The tail of an outdoor vehicle holds lamps, sensors and wiring. This part shuts that space off from the wheels in front of it. Positions are seen from behind, from the vehicle's centreline and the ground.

- It fits between two upright tubes whose inner faces are at 1050 mm left and right.
- It reaches from the underside of a cross beam at 705 mm down to a 3 mm floor sheet whose underside is at 272 mm.
- A junction box of 0.9 kg is held by two M5 screws at 250 mm right, 396 and 644 mm up.
- A sounder of 0.35 kg is held by two M5 screws at 420 mm left, 466 and 574 mm up.
- Radar cables pass in grommets for 20 mm holes, 960 mm left and right, 520 mm up.
- The screws are driven from behind only.
- It must stand water and grit off the tyres. 30 a year.

Nothing heavy hangs here, so this is a splash wall, and 2 mm DC01 sheet is enough. It is held along its edges by the tubes, the beam and the floor, and needs no folds of its own.

The blank is 2098 × 433 mm and weighs about 14 kg. The opening is 2100 mm wide, and a sheet of that full width would have no play: posts welded slightly too close would keep it out. At 2098 mm it leaves 1 mm at each post for the weld to fill. It reaches down over the floor sheet's edge, so the seams can be welded and closed against spray.

Screws can be reached from one side only, so the four fixing points are 6.4 mm holes for M5 self-clinching nuts. Plain tapped holes in 2 mm would strip.

The two 20 mm holes take the cable grommets directly. Everything is cut by laser in one pass, with no tool to pay for at 30 a year. Paint goes on after welding, so the seams are covered too.

The part in build123d (millimetres):

```python
"""Tail back."""

from build123d import *

def grid(xs, ys):
    return [(x, y) for x in xs for y in ys]


def both(size):
    return -size, size


def corners(x, y):
    return grid(both(x), both(y))


MODULE_X = 2010
HALF_W = 1100
NOSE_X = 3075
DECK_Z = 905
SKIRT_Z, TAIL_Z = 145, 225  # lower edges of skirts and nose, and of the tail
RAIL = (100, 100, 5, 8)
POST = (50, 50, 3, 4)
BOW = (50, 40, 3, 4)
TUBE = POST[0]
SKIN = 2
RAIL_Z = DECK_Z - RAIL[0]
WHEEL_RAIL_Z = DECK_Z - 2 * RAIL[0]
SILL_TOP = SKIRT_Z + TUBE
DOOR_POST_X = 670
CLINCH_HOLE = 6.4
TRIM_SCREWS = [*grid((-220, -80, 80, 220), [570]), *grid(both(370), (165, 295))]
SIDE_RADAR = 2652, 550
POCKET_SCREWS = grid(both(68), (-98, 0, 98))
RADAR_FORK_SCREWS = grid([0], both(12))
BAY_H = RAIL_Z - SILL_TOP
BAY_Z = SILL_TOP + BAY_H / 2
BAY_HINGE_X = DOOR_POST_X - TUBE / 2
BAY_HINGE_Z = both(243)
BUTT_HINGE = 64
HATCH_HINGE = 48
HINGE_SCREW = 18
HATCH_AT = (-396, 547)
HATCH_WINDOW = (346, 194)
HATCH_HINGE_Z = both(60)
HATCH_SCREWS, CATCH_X, CATCH_SCREWS = grid((-130, 0, 130), both(77)), 192, grid((16, 30), [0])
BUTTON_AT = (-88, 691)
COWL_CORNER = 100
PLINTH_T = 3
NOSE_HINGE_Y = 652
NOSE_DOOR_Z = 488
NOSE_HINGE_Z = both(206)
NOSE_RADAR = (-178, 538)
COVER_AT_Y = 838
NARROW_Z = 444
NARROW_SCREWS = [*grid(both(63), (-140, 0, 140)), *grid([0], both(196))]
SMALL_SCREWS = corners(41, 41)
TALL_SCREWS = grid(both(44), (-92, 0, 92))
CORNER_LAMP_Z = 538
STOP_X = 2866
STOP_Z = 753
TALL_PLATE_Z = 703
TAIL_COVER_Z = 530
TAIL_RADAR = (0, 0)
CHARGER_AT = (-380, -40)
TAIL_SCREWS = [*grid((-635, -210, 210, 635), both(205)), *grid(both(635), [0])]
CHARGER_SCREWS = corners(135, 55)
HOOD_SLOT_AT = (525, 2820)
RADAR_LEAD = (960, 520)
JUNCTION_AT = (250, 520)
HORN_AT = (-420, 520)
BOX_FRONT = -2915
BOX_TOP = 2715
POST_X = (-2890, -2615, -1725, -1450, -600, -325, 600, 1525, 2865)
WALL_LOW = DECK_Z + TUBE
WALL_HIGH = BOX_TOP - BOW[1]
WALL_H, MID_Z = WALL_HIGH - WALL_LOW, (WALL_LOW + WALL_HIGH) / 2
PANEL_H = (WALL_H - TUBE) / 2
PANEL_Z = MID_Z - (PANEL_H + TUBE) / 2, MID_Z + (PANEL_H + TUBE) / 2
CABINET_END = POST_X[1] - TUBE / 2
BAR_X = 380
BAR_SCREWS = grid(both(24), (-760, -680, 0, 680, 760))
GROMMET_HOLE = 20
ROUTER_AT = (-2806, 2549)
ROUTER_SCREWS = corners(22, 92)
RADIO_AT = (-2730, 2322)
RADIO_SCREWS = [*corners(62, 58), *grid(both(35), [99])]
CABINET_FLOOR = (CABINET_END - BOX_FRONT - TUBE, 2 * (HALF_W - TUBE))
CABINET_ENTRY_SCREWS = grid([0], both(144))


def row_of(count, pitch, d, x=0):
    return [(x, (k - (count - 1) / 2) * pitch, d) for k in range(count)]


DEVICES = {
    "Servo drive": ((150, 220, 70), [(0, 80, 28), (-45, 80, 18), (45, 80, 14), (45, 45, 14), (0, -80, 28), (-45, -80, 16), (45, -80, 16), (-45, -45, 14), (45, -45, 14)]),
    "Service disconnect": ((110, 130, 80), row_of(2, 90, 24)),
    "Main fuse": ((60, 170, 55), [*row_of(2, 130, 24), (-14, -20, 20), (-18, 30, 14), (18, 20, 12)]),
    "Contactor": ((80, 100, 75), [*row_of(2, 56, 24), (26, 0, 12)]),
    "Precharge unit": ((50, 130, 40), [*row_of(2, 90, 12), (0, 0, 12)]),
    "Distributor": ((150, 480, 90), [*row_of(8, 56, 26, 35), *row_of(6, 80, 24, -40), (0, 0, 12)]),
    "Converter 24 V": ((160, 240, 70), [*row_of(2, 180, 18), (50, 90, 18)]),
    "Converter 12 V": ((110, 160, 50), [*row_of(2, 110, 16), (35, 0, 12)]),
    "Bay node": ((120, 330, 50), [*row_of(9, 34, 16, -30), *row_of(9, 34, 16, 30)]),
    "Safety node": ((80, 200, 40), [*row_of(5, 38, 16, -20), *row_of(5, 38, 16, 20)]),
    "Insulation monitor": ((90, 110, 45), row_of(2, 60, 14)),
    "Inertial unit": ((60, 60, 30), [(0, 0, 14)]),
    "Junction box": ((130, 230, 45), [*row_of(7, 32, 16, -32), *row_of(7, 32, 16, 32)]),
    "Sounder": ((90, 90, 50), [(30, 30, 12)]),
    "Navigation computer": ((180, 260, 80), row_of(5, 45, 16, 60)),
    "Motion controller": ((130, 180, 50), row_of(4, 40, 16, 35)),
    "Safety controller": ((130, 200, 90), [*row_of(4, 45, 16, -35), *row_of(4, 45, 16, 35), *row_of(3, 45, 16)]),
    "Ethernet switch": ((70, 220, 45), row_of(7, 30, 16)),
    "Satellite receiver": ((100, 140, 45), row_of(4, 32, 14, 25)),
    "Charge socket": ((150, 80, 30), []),
    "Door switch": ((22, 50, 18), [(0, 0, 8)]),
    "Door magnet": ((22, 50, 18), []),
}


def feet(name):
    """The screw holes of a bought box: four on the large ones, else two."""
    w, l, _ = DEVICES[name][0]
    return grid(both(w / 2 - 14) if w >= 150 and l > 100 else [0], both(l / 2 + 9))


BELOW = (Align.CENTER, Align.CENTER, Align.MAX)


def holes(spots, d, depth, plane=Plane.XY):
    """Round holes that go down from a plane."""
    with Locations(plane), Locations(*spots):
        Cylinder(d / 2, depth, align=BELOW, mode=Mode.SUBTRACT)


def top(z):
    return Plane.XY.offset(z)


def underside(z=0):
    """Looks down, with x and y as from above for patterns that are symmetric about x."""
    return Plane((0, 0, z), (1, 0, 0), (0, 0, -1))


def block(size, z, radius=0, at=(0, 0), mode=Mode.ADD):
    """A block of (x, y, height) that stands on z, with round upright corners."""
    with BuildSketch() as base:
        with Locations(at):
            RectangleRounded(*size[:2], radius) if radius else Rectangle(*size[:2])
    extrude(Pos(0, 0, z) * base.sketch, size[2], dir=(0, 0, 1), mode=mode)


def moved(pattern, at):
    return [(at[0] + x, at[1] + y) for x, y in pattern]


def nut_holes(name):
    """The holes of a sheet's self-clinching nuts."""
    for plane, pattern in NUTS[name]:
        holes(pattern, CLINCH_HOLE, SKIN, plane)


def hinge_screws(height):
    return both(height / 2 - 13)


SKIRT_RADAR = SIDE_RADAR[0] - MODULE_X, SIDE_RADAR[1]
HATCH, BUTTONS = moved([HATCH_AT, BUTTON_AT], (0, -BAY_Z))
HATCH_AXIS = -HATCH_WINDOW[0] / 2
CORNER_X = HALF_W - COWL_CORNER


def facet(hand):
    """The cowl's chamfered corner, with its origin in the middle on the floor."""
    return Plane((hand * (CORNER_X + COWL_CORNER / 2), 0, -COWL_CORNER / 2), (1, 0, -hand), (hand, 0, 1))


def flank(hand):
    """The cowl's side, with its origin on the floor under the stop button."""
    return Plane((hand * HALF_W, 0, STOP_X - NOSE_X), (0, 0, -hand), (hand, 0, 0))


DOOR_RADAR = NOSE_RADAR[0], NOSE_RADAR[1] - NOSE_DOOR_Z
ON_RADIO_PANEL = Plane((-(POST_X[0] + POST_X[1]) / 2, -PANEL_Z[1], 0))
CABINET_FLOOR_X = CABINET_END - CABINET_FLOOR[0] / 2
CABINET_ENTRY_AT = -HOOD_SLOT_AT[1] - CABINET_FLOOR_X, -HOOD_SLOT_AT[0]


def hinge_nuts(x, heights, size=BUTT_HINGE):
    return [(x, z + s) for z in heights for s in hinge_screws(size)]


FACE = Plane.XY
COWL_NUTS = [*((facet(hand), moved(SMALL_SCREWS, (0, CORNER_LAMP_Z))) for hand in both(1)),
             (flank(-1), moved(SMALL_SCREWS, (0, STOP_Z))), (flank(1), moved(TALL_SCREWS, (0, TALL_PLATE_Z)))]
NUTS = {  # for each sheet: the faces that its M5 screws enter, with their places
    **dict.fromkeys(("Front skirt", "Rear skirt"), [(top(SKIN / 2), TRIM_SCREWS + moved(POCKET_SCREWS, SKIRT_RADAR))]),
    **dict.fromkeys(("Nose back", "Tail back"), [(FACE, moved(feet("Junction box"), JUNCTION_AT) + moved(feet("Sounder"), HORN_AT))]),
    "Left bay door": [(FACE, hinge_nuts(HINGE_SCREW - BAY_HINGE_X, BAY_HINGE_Z))],
    "Right bay door": [(FACE, hinge_nuts(BAY_HINGE_X - HINGE_SCREW, BAY_HINGE_Z))],
    "Hatch door": [(FACE, hinge_nuts(HINGE_SCREW - BAY_HINGE_X, BAY_HINGE_Z) + moved(hinge_nuts(HATCH_AXIS - HINGE_SCREW, HATCH_HINGE_Z, HATCH_HINGE) + moved(CATCH_SCREWS, (CATCH_X, 0)), HATCH))],
    "Hatch well": [(underside(-SKIN), feet("Charge socket"))],
    "Hatch lid": [(FACE, HATCH_SCREWS + hinge_nuts(HATCH_AXIS + HINGE_SCREW, HATCH_HINGE_Z, HATCH_HINGE))],
    "Radar fork": [(FACE, RADAR_FORK_SCREWS)],
    "Radar door": [(FACE, hinge_nuts(HINGE_SCREW - NOSE_HINGE_Y, NOSE_HINGE_Z) + moved(POCKET_SCREWS, DOOR_RADAR))],
    "Nose door": [(FACE, hinge_nuts(NOSE_HINGE_Y - HINGE_SCREW, NOSE_HINGE_Z))],
    "Nose face": [*COWL_NUTS, (FACE, [spot for hand in both(1) for spot in moved(hinge_nuts(hand * (NOSE_HINGE_Y + HINGE_SCREW), NOSE_HINGE_Z), (0, NOSE_DOOR_Z)) + moved(NARROW_SCREWS, (hand * COVER_AT_Y, NARROW_Z))])],
    "Tail face": [*COWL_NUTS, (FACE, moved(TAIL_SCREWS, (0, TAIL_COVER_Z)))],
    "Tail cover": [(FACE, moved(CHARGER_SCREWS, CHARGER_AT) + moved(POCKET_SCREWS, TAIL_RADAR))],
    "Radio panel": [(ON_RADIO_PANEL, moved(ROUTER_SCREWS, ROUTER_AT) + moved(RADIO_SCREWS, RADIO_AT))],
    "Cabinet floor": [(FACE, moved(CABINET_ENTRY_SCREWS, CABINET_ENTRY_AT))],
    "Rear door": [(FACE, moved(BAR_SCREWS, (BAR_X, 0)))],
}
name = "Tail back"
low = TAIL_Z

high = WHEEL_RAIL_Z - low - TUBE + PLINTH_T
with BuildPart() as back:
    block((2 * (HALF_W - TUBE - 1), high, SKIN), -SKIN, at=(0, WHEEL_RAIL_Z - high / 2))  # 1 of play at each post, which the weld fills
    nut_holes(name)
    holes(grid(both(RADAR_LEAD[0]), [RADAR_LEAD[1]]), GROMMET_HOLE, SKIN)

result = back.part
```
